A small drone shows its heading by a blue light round the nose. This part carries the light from a lamp board to the outside.
- It fills a slot 3.5 mm high between two body shells. Measured from the locating pegs' line, the upper shell's flat nose is 13 mm ahead and 30 mm wide; the outline widens to 45 mm at 1 mm behind the line.
- Four blue side-view lamps sit on a board level with the slot's floor. The board's front edge is 8 mm ahead of the pegs.
- Two upright pegs, 1.8 mm thick and 21 mm apart, locate board and bar. Bosses of the upper shell, 3.8 mm across, come down to 1.3 mm above the board.
- It must look evenly blue and survive a nose-first fall from 1 m.

The bar has to pass light and survive knocks, so it is blue translucent polycarbonate, which is tougher than acrylic. It is injection moulded.

It is a plain strip, 3.5 mm high and about 1.4 mm thick, bent round the nose in three flats. Its front lies 1 mm behind the upper shell's nose, which therefore meets a flat floor first.

To look evenly blue, the strip needs many small lamps. It is 60 mm long, so each of four lamps would have 15 mm to light, from only about 3 mm away. At a mm to its side, a lamp's light falls to 1/(1 + (a/3)²)². Midway between two of the four, 2/(1 + 2.5²)² = 4% would be left: they would show as four bright spots.

The lamp board's designer is therefore asked for 15 lamps, 1.6 mm wide and about 3 mm behind the strip: nine across the front, 3 mm apart, and three along each side, 3.6 mm apart. Even at 3.6 mm, the strip gets 1.14/1.34 = 85% as much light midway between two lamps as in front of the middle one. The outer two of the nine turn to face the strip's corners, and get half as much current again. There and at its ends the strip still gets about 60% of the most light, and fades too gently to show spots. To carry the side lamps, the board must reach 19 mm to each side of the middle, with its edges 2 mm behind the strip.

The middle lamp of each side stands in an ear's way, its face 5.4 mm outside the peg and 1.5 mm ahead of it. Each ear therefore has a window there, 2.6 mm wide for the lamp and its solder. The 1 mm legs beside the window pass between the lamps.

Two ears reach back to the pegs. Their 1.9 mm holes slip over them, and at 1.3 mm thick the ears fill the space under the upper shell's bosses. Closing the body therefore traps the bar and the lamp board together, with no screw or glue. The strip's long faces have 1° of draft from a flat parting line at the underside, so the mould needs no slide. The strip's ends, the ears' edges, their windows and their holes are straight, but short enough to draw.

The part in CadQuery (millimetres):

```python
"""Light bar. The nose points to -y; the pegs' line is at y = -55 and the slot's floor at z = 42.3."""

import math
import cadquery as cq

DRAFT = 1.0
BIG_CLEAR = 1.9
NOSE_Y = -68
BAR_Z, BAR_EAR = (42.3, 45.8), 1.3
WAIST = 17.4
PLAN = [(15, NOSE_Y), (22.6, -54), (26, -41.5), (25.8, -22.5), (WAIST, -8), (WAIST, 30), (16.4, 60)]
LAMP_PEG = (10.5, -55)
EAR_AT, WINDOW_AT, EAR_TURN = (15.67, -56.3), (17.06, -57.1), 29.8  # middles of the left ear and its lamp window, both square to the strip's side


def mirrored(half):
    """A whole outline from its half on +x."""
    return [*half, *((-x, y) for x, y in reversed(half))]


def inset(points, by):
    """A counter-clockwise outline with every side moved inward."""
    moved = []
    for before, here, after in zip([points[-1], *points], points, [*points[1:], points[0]]):
        a, b = ((cq.Vector(*q) - cq.Vector(*p)).normalized() for p, q in ((before, here), (here, after)))
        k = by / (1 + a.dot(b))
        moved.append((here[0] - (a.y + b.y) * k, here[1] + (a.x + b.x) * k))
    return moved


def level(at=(0, 0), turn=0):
    """A workplane on the bar's underside."""
    return cq.Workplane("XY", origin=(*at, BAR_Z[0])).transformed(rotate=(0, 0, turn))


def make_light_bar():
    (nose_x, _), (corner_x, corner_y) = PLAN[:2]
    outside = mirrored([(nose_x - 0.1, NOSE_Y + 0.9), (corner_x - 0.25, corner_y - 0.1), (corner_x - 0.25, corner_y + 5)])
    height = BAR_Z[1] - BAR_Z[0]
    narrowing = height * math.tan(math.radians(DRAFT))

    bar = level().polyline(outside).close().extrude(height, taper=DRAFT)
    cavity = (
        level()
        .polyline(inset(outside, 1.4 + narrowing)).close()
        .workplane(offset=height)
        .polyline(inset(outside, 1.4)).close()
        .loft(ruled=True)
    )
    back = cq.Workplane("XY", origin=(-30, corner_y - 0.1, 30)).box(60, 0.1 - corner_y, 20, centered=False)
    bar = bar.cut(cavity).cut(back)

    # ears on the pegs, under two bosses of the roof
    window = (  # a lamp stands in it and shines on the strip
        level(WINDOW_AT, -EAR_TURN).rect(6.2, 2.6).extrude(BAR_EAR).edges("|Z").fillet(0.4)
    )
    ear = (
        level(LAMP_PEG).circle(2.6).extrude(BAR_EAR)
        .union(level(EAR_AT, -EAR_TURN).rect(8, 4.6).extrude(BAR_EAR))
        .cut(window)
        .cut(level(LAMP_PEG).circle(BIG_CLEAR / 2).extrude(BAR_EAR))
    )
    return bar.union(ear).union(ear.mirror("YZ"))


result = make_light_bar()
```
